This housing for a lever-operated levelling valve holds air at up to 0.7 MPa; 450 are wanted a year. Take the stem's axis and the base as datum. A brass sleeve, 9 mm in diameter with a 10.5 mm flange under it, guides the stem; its seat is at 20 mm, its outlet groove at 28 mm and its flange's shoulder at 22.5 mm. An 11.5 mm spring stands at 34 mm. A plug with an M12 x 1 thread and a 12 x 1.5 O-ring closes the bottom. The lever, a channel 16 mm wide inside, turns on a 4 mm pin 15 mm behind the axis at 50 mm; its flanges must be stopped from below when they reach 37.5 mm. A shoulder screw with an M5 thread, 12 mm in front of the axis at 40 mm, stops its rise. Two M5 fittings leave at the rear; deeper in the outlet's port, an M5 restrictor is screwed tight with its 3.8 mm nose against a flat floor, 12.5 mm from the rear face. Two M4 screws hold the base, at 10 mm right and 15 mm behind the axis, and at the point opposite.

Every bore here relates to one axis, so I mill the body from a sawn 30 x 40 mm bar of 6061 and anodise it.

- **Top:** a ridge 15.5 mm wide rises to 40 mm, and its rear end goes on to 54 mm as the pivot's lug. It fits inside the lever with 0.25 mm on each side. The ledges beside it, at 37.5 mm, catch the lever's flanges.
- **From above:** a 12.5 mm pocket for the spring, 6 mm deep, then the 9 mm bore for the sleeve. The pocket leaves 1.5 mm of wall in the ridge.
- **From below:** an 11 mm bore up to the sleeve's shoulder, tapped M12 x 1 for 10 mm. The counterbore at its mouth, 15.9 mm wide and 1.2 mm deep, squeezes the O-ring by 20%.
- **Ports:** both in the rear face. Supply enters at 12.5 mm, under the seat; the outlet leaves at 28 mm, level with the sleeve's groove.

The M4 and stop-screw holes are blind, clear of the air.

CAD program (CadQuery, mm):

```python
"""Valve body. Supply air stands under the seat, the air spring's line above it."""

import cadquery as cq

PITCH = {3: 0.5, 4: 0.7, 5: 0.8, 6: 1, 8: 1.25}
FINE_EDGE = 0.3
CAP_SEAL = (12, 1.5)
GROOVE_DEPTH, GROOVE_WIDTH = 0.8, 1.3  # of the cord
VALVE_W = 30
VALVE_L = 40
VALVE_H = 40
VALVE_SCREWS, VALVE_TAPPED = [(10, 15), (-10, -15)], 9
LUG_W, LUG_L, LUG_H, LUG_EDGE, PIVOT_Y, PIVOT_H, PIVOT_D = 15.5, 10, 14, 1, 15, 50, 4
CAP_THREAD = 12
CAP_PITCH = 1
CAP_TAPPED = 10
SUPPLY_H = 12.5
OUTLET_H = 28
STEM_SPRING_H = 34
SPRING_ROOM_D = 12.5
SLEEVE_D = 9
SLEEVE_FLANGE_H = 22.5
PORT_THREAD, PORT_TAPPED, PORT_DEPTH, PORT_BORE = 5, 10, 12.5, 2.5
STOP_Y = -12
STOP_TAPPED = 11
STOP_THREAD = 5
LEDGE = 2.5  # from the ridge's top down to the ledges that stop the lever's flanges
UP = (True, True, False)


def seal_step(seal):
    """Radius and depth of a counterbore for an O-ring that comes in on the other piece's spigot."""
    bore, cord = seal
    return bore / 2 + GROOVE_WIDTH * cord, GROOVE_DEPTH * cord


def drill_point(d):
    return 0.3 * d


def blind_tapped(d, depth):
    """A tapped hole below z = 0, drilled three pitches deeper."""
    core, drilled = (d - PITCH[d]) / 2, depth + 3 * PITCH[d]
    return (
        cq.Workplane("XZ")
        .polyline([(0, 0), (0, -drilled - drill_point(2 * core)), (core, -drilled), (core, -depth), (d / 2, -depth), (d / 2, 0)])
        .close()
        .revolve(360, (0, 0), (0, 1))
    )


def air_port(reach):
    """An M5 port from y = 0 towards -y, with a flat floor for a restrictor's nose."""
    return (
        cq.Workplane("XZ")
        .circle(PORT_THREAD / 2)
        .extrude(PORT_TAPPED)
        .moveTo(0, 0)
        .circle((PORT_THREAD - PITCH[PORT_THREAD]) / 2)
        .extrude(PORT_DEPTH)
        .moveTo(0, 0)
        .circle(PORT_BORE / 2)
        .extrude(reach)
    )


body = (
    cq.Workplane("XY")
    .box(VALVE_W, VALVE_L, VALVE_H - LEDGE, centered=UP)
    .union(cq.Workplane("XY").box(LUG_W, VALVE_L, VALVE_H, centered=UP))
    .union(cq.Workplane("XY", origin=(0, PIVOT_Y, VALVE_H)).box(LUG_W, LUG_L, LUG_H, centered=UP))
    .faces(">Z")
    .edges("|Y")
    .chamfer(LUG_EDGE)
)
body = body.cut(cq.Workplane("YZ", origin=(0, PIVOT_Y, PIVOT_H)).circle(PIVOT_D / 2).extrude(VALVE_W / 2, both=True))
body = (
    body.copyWorkplane(cq.Workplane("XY", origin=(0, 0, VALVE_H)))
    .pushPoints([(0, 0)])
    .cboreHole(SLEEVE_D, SPRING_ROOM_D, VALVE_H - STEM_SPRING_H)
)

seal_r, seal_depth = seal_step(CAP_SEAL)
body = (
    body.cut(cq.Workplane("XY").circle((CAP_THREAD - CAP_PITCH) / 2).extrude(SLEEVE_FLANGE_H))
    .cut(cq.Workplane("XY").circle(CAP_THREAD / 2).extrude(CAP_TAPPED))
    .cut(cq.Workplane("XY").circle(seal_r).extrude(seal_depth))
    .faces("<Z")
    .edges("%CIRCLE")
    .chamfer(FINE_EDGE)
)

for h in (SUPPLY_H, OUTLET_H):  # M5 ports with a gasket face
    body = body.cut(air_port(VALVE_L / 2).translate((0, VALVE_L / 2, h)))
for x, y in VALVE_SCREWS:
    body = body.cut(blind_tapped(4, VALVE_TAPPED).rotate((0, 0, 0), (1, 0, 0), 180).translate((x, y, 0)))
body = body.cut(blind_tapped(STOP_THREAD, STOP_TAPPED).translate((0, STOP_Y, VALVE_H)))

result = body
```
